A crawler in the surf runs only while a key is in its holder. Anyone wading beside it must be able to pull the key out.

- Datum: floor of the holder's bore, z up, mm.
- Holder: bore 20, 16 deep, anodised aluminium, its mouth flared to 23 over the top 2. A magnetic switch lies right under the floor.
- Magnet: samarium-cobalt disc, 12 diameter, 10 high, as close to the floor as possible.
- It must come out at about 25 N, yet stay in through waves and vibration.
- A gloved finger pulls it, or a 3 mm lanyard.
- Sand and water get into the bore and must not jam it.
- Sea water, sun, −20 to 60 °C. Drops onto concrete.
- Nothing limits the height. 20 a year.

Grip, sand and drops all point to rubber. It is pressed in a simple two-part mould round the magnet, which bonds the two in one step. The magnet lies directly over the switch, 1 mm above the tip, behind a 1 mm lip of rubber that leaves 9 mm of its face open. Flush with the tip, the brittle magnet would be struck in a drop, and no edge would hold it in its straight pocket. If it came loose and stayed in the holder, the crawler would run on with the key pulled. A loose 9 mm pin holds the magnet up in the mould, and is drawn out of the lip afterwards.

A full-length press fit would jam on the first sand. The body is therefore 19.4 mm across in the 20 mm bore, and only four short ribs touch. They stand 0.3 mm proud of the bore's radius, between z 3 and 14, and taper at both ends. Sand and water find room between them. The pull-out force depends on the rubber's hardness and on how wet it is, so the 25 N must be measured on the first mouldings.

A collar of 26 mm stays above the holder's mouth and shields it. Over it stands a ring of 9 mm rubber with a 30 mm opening, for a gloved finger or the lanyard. The key is 70.5 mm high in all. A large fingertip is about 20 mm wide, and 3 mm of neoprene all round makes it 26, which leaves 4 mm to spare.

The part in OpenSCAD (millimetres):

```openscad
// Magnet key. Rubber round a magnet, its tip at z = 0. Only four short ribs grip the holder, with about 25 N; the eye takes a gloved finger or the lanyard.

$fn = 96;

KEY_D = 20;
KEY_DEPTH = 16;
KEY_SQUEEZE = 0.3;
KEY_EYE_Z = 46.5;
KEY_EYE_R = 19.5;  // leaves 30 open, for a gloved finger
LIP_D = 9;  // the opening in the lip that keeps the magnet in
LIP_T = 1;

body = KEY_D - 0.6;
rib = 1.5;

// Revolves [diameter, z] corners about z.
module turned(profile) {
    rotate_extrude()
        polygon([for (p = profile) [p[0] / 2, p[1]]]);
}

module torus(major, minor) {
    rotate_extrude()
        translate([major, 0])
            circle(minor);
}

module ridge() {
    turned([[0, 3], [rib, 3], [2 * rib, 5], [2 * rib, 12], [rib, 14], [0, 14]]);
}

union() {
    turned([
        [LIP_D, 0], [KEY_D - 3, 0], [body, 2], [body, KEY_DEPTH + 1],
        [26, KEY_DEPTH + 3], [26, KEY_DEPTH + 6],
        [8, KEY_EYE_Z - KEY_EYE_R + 2], [0, KEY_EYE_Z - KEY_EYE_R + 2],
        [0, LIP_T + 10], [12, LIP_T + 10], [12, LIP_T], [LIP_D, LIP_T]
    ]);

    translate([0, 0, KEY_EYE_Z])
        rotate([0, 90, 0])
            torus(KEY_EYE_R, 4.5);

    for (a = [0:90:270])
        rotate([0, 0, a])
            translate([KEY_D / 2 + KEY_SQUEEZE - rib, 0, 0])
                ridge();
}
```
